- Rear plate of an upright lift column in a wafer-frame unloader. Front, side and rear plates form a U, open on one side, around a ball screw.
- Datum: x from the side plate's inner face toward the open side, y backward from this plate's inner face, z up from the column foot.
- Foot: flat top at z 0, with a 5.5 mm hole at x 55, y 6.
- Side plate: 5.5 mm holes at y 6, z 52, 173, 294, 415 and 536.
- Cap: carries the screw's top bearing and lies on all three plates at z 589; 5.5 mm hole at x 45, y 6.
- Upper stop bolt: M5 stud 8 long, pointing to +x at y 6, z 419. The lift can push it up with 540 N at x 66.
- Room: a lift link passes at x 62, the screw's nut block at y -41, and a drag chain runs 26 behind the column.
- Clean room; the column travels sideways. 20 a year.

The plate closes the rear of the column, helps carry the cap and holds the upper stop.

- **Material and process:** aluminium 6061-T6 tooling plate, milled and anodised. At 20 a year it needs no tool of its own. The ends are milled square at 589 mm, the length of the other two plates; a difference would tilt the cap and its bearing.
- **Thickness, 12 mm:** strength doesn't set it. The stop's 540 N acts 38 mm from the middle of the drilled section: 540 x 38 / 5,600 + 540 / 660 = 4.5 MPa. The M5 threads do, because they all enter the plate's edges: 12 mm leaves 3.5 mm on each side of them.
- **Width, 60 mm:** the free edge ends 2 mm short of the passing link.
- **Threads:** five along the side joint tie the plate to its neighbour over the full height. One at each end holds foot and cap. The stop's thread is in the free edge, where the chute can reach the bolt.

The model, in FreeCAD:

```python
"""Column back."""

import math
import FreeCAD as App
import Part
from FreeCAD import Vector

X = Vector(1, 0, 0)
Z = Vector(0, 0, 1)
THREAD_D, THREAD_PITCH = 5, 0.8
WIDTH, THICKNESS, HEIGHT = 60, 12, 589
MIDDLE_Y = THICKNESS / 2


def tap_depth(length, grip):
    return length - grip + math.ceil(6 * THREAD_PITCH) / 2


def tap(point, way, length, grip=0):
    return Part.makeCylinder(THREAD_D / 2, tap_depth(length, grip), point, way)


def make_column_back():
    column_screw = tap(Vector(WIDTH - 5, MIDDLE_Y, 0), Z, 70, 58)
    column_cap_screw = tap(Vector(45, MIDDLE_Y, HEIGHT), -Z, 20, 12)
    column_side_screws = [tap(Vector(0, MIDDLE_Y, 52 + k * 121), X, 16, 4) for k in range(5)]
    buffer_stud = tap(Vector(WIDTH, MIDDLE_Y, 419), -X, 8)

    part = Part.makeBox(WIDTH, THICKNESS, HEIGHT)
    return part.cut([column_screw, column_cap_screw, *column_side_screws, buffer_stud])


result = make_column_back()
Part.show(result)
```
